Two service hatches in a robot's wrist lead to motor plugs. Each needs a seal between its lid and the casting, against dust and splashes, that survives repeated opening.

From the opening's centre:
- The opening is 116 × 70 mm with 12 mm corners, and must stay clear for a hand-held plug.
- Round it lies a machined seat, 140 × 94 mm, corners 12 mm, with a low wall at its edge.
- The lid is flat aluminium, 139 × 93 × 3 mm.
- Six M3 screws pass through at x = −50, 0 and 50, y = ±41.
- Traces of oil and grease are likely; no pressure.
- Yearly need: 600.

Only a narrow frame is free between the opening and the seat's wall, and the screws run through it. The gasket therefore takes the lid's outline, 139 × 93 mm, and the opening's 116 × 70 mm window. That gives a frame 11.5 mm wide on all sides.

The 3.4 mm screw holes leave about 4 mm of rubber on either side, so the seal line runs unbroken both inside and outside the screws.

NBR sheet is chosen because it stands oil and grease. At 1.5 mm thick and squeezed by a fifth, to 1.2 mm, it takes up small unevenness under a lid that only M3 screws hold down.

A steel-rule die cuts outline, window and holes in one stroke. The die is cheap enough for 600 pieces a year, and the holes keep the gasket in place when the lid is refitted.

CAD program (build123d, mm):

```python
"""Hatch gasket. The opening's centre lies at x = 195, y = 0."""

import math
from build123d import *

CLEARANCE = {3: 3.4, 4: 4.5, 5: 5.5, 6: 6.6, 8: 9, 10: 11, 12: 13.5, 16: 17.5, 20: 22}
Z = Vector(0, 0, 1)


def rounded_corners(points):
    """For each corner (u, v) or (u, v, radius): where its rounding starts, its middle, and where it ends."""
    out = []
    for before, here, after in zip(points[-1:] + points[:-1], points, points[1:] + points[:1]):
        corner, radius = Vector(*here[:2]), here[2] if len(here) > 2 else 0
        a, b = (Vector(*before[:2]) - corner).normalized(), (Vector(*after[:2]) - corner).normalized()
        half = math.radians(a.get_angle(b)) / 2
        leg = radius / math.tan(half)
        out.append((corner + a * leg, corner + (a + b).normalized() * (radius / math.sin(half) - radius) if radius else None, corner + b * leg))
    return out


def outline(points, on=Plane.XY):
    """A sketch of straight sides and rounded corners."""
    corners, edges = rounded_corners(list(points)), []
    for (start, middle, end), following in zip(corners, corners[1:] + corners[:1]):
        if middle is not None:
            edges.append(Edge.make_three_point_arc(start, middle, end))
        if (following[0] - end).length > 1e-6:
            edges.append(Edge.make_line(end, following[0]))
    return on * Face(Wire(edges))


def oblong(u0, u1, v0, v1, radius=0):
    return [(u0, v0, radius), (u1, v0, radius), (u1, v1, radius), (u0, v1, radius)]


def inset(points, by):
    """An anticlockwise outline, moved inward."""
    out = []
    for before, here, after in zip(points[-1:] + points[:-1], points, points[1:] + points[:1]):
        corner, radius = Vector(*here[:2]), here[2] if len(here) > 2 else 0
        a, b = Z.cross((corner - Vector(*before[:2])).normalized()), Z.cross((Vector(*after[:2]) - corner).normalized())
        moved = corner + (a + b) * (by / (1 + a.dot(b)))
        out.append((moved.X, moved.Y, max(radius - math.copysign(by, a.cross(b).Z) * math.copysign(1, by), 0) if radius else 0))
    return out


HATCH = oblong(125, 265, -47, 47, 12)
HATCH_WAY, HATCH_SCREWS = oblong(137, 253, -35, 35, 12), [(x, y) for x in (145, 195, 245) for y in (-41, 41)]
HATCH_LID, HATCH_GASKET_THICK = inset(HATCH, 0.5), 1.5


def flat_piece(points, thick, *holes, window=None):
    with BuildPart() as piece:
        with BuildSketch():
            add(outline(points))
            if window:
                add(outline(window), mode=Mode.SUBTRACT)
            for d, spots in holes:
                with Locations(*spots):
                    Circle(d / 2, mode=Mode.SUBTRACT)
        extrude(amount=thick)
    return piece.part


result = flat_piece(HATCH_LID, HATCH_GASKET_THICK, (CLEARANCE[3], HATCH_SCREWS), window=HATCH_WAY)
```
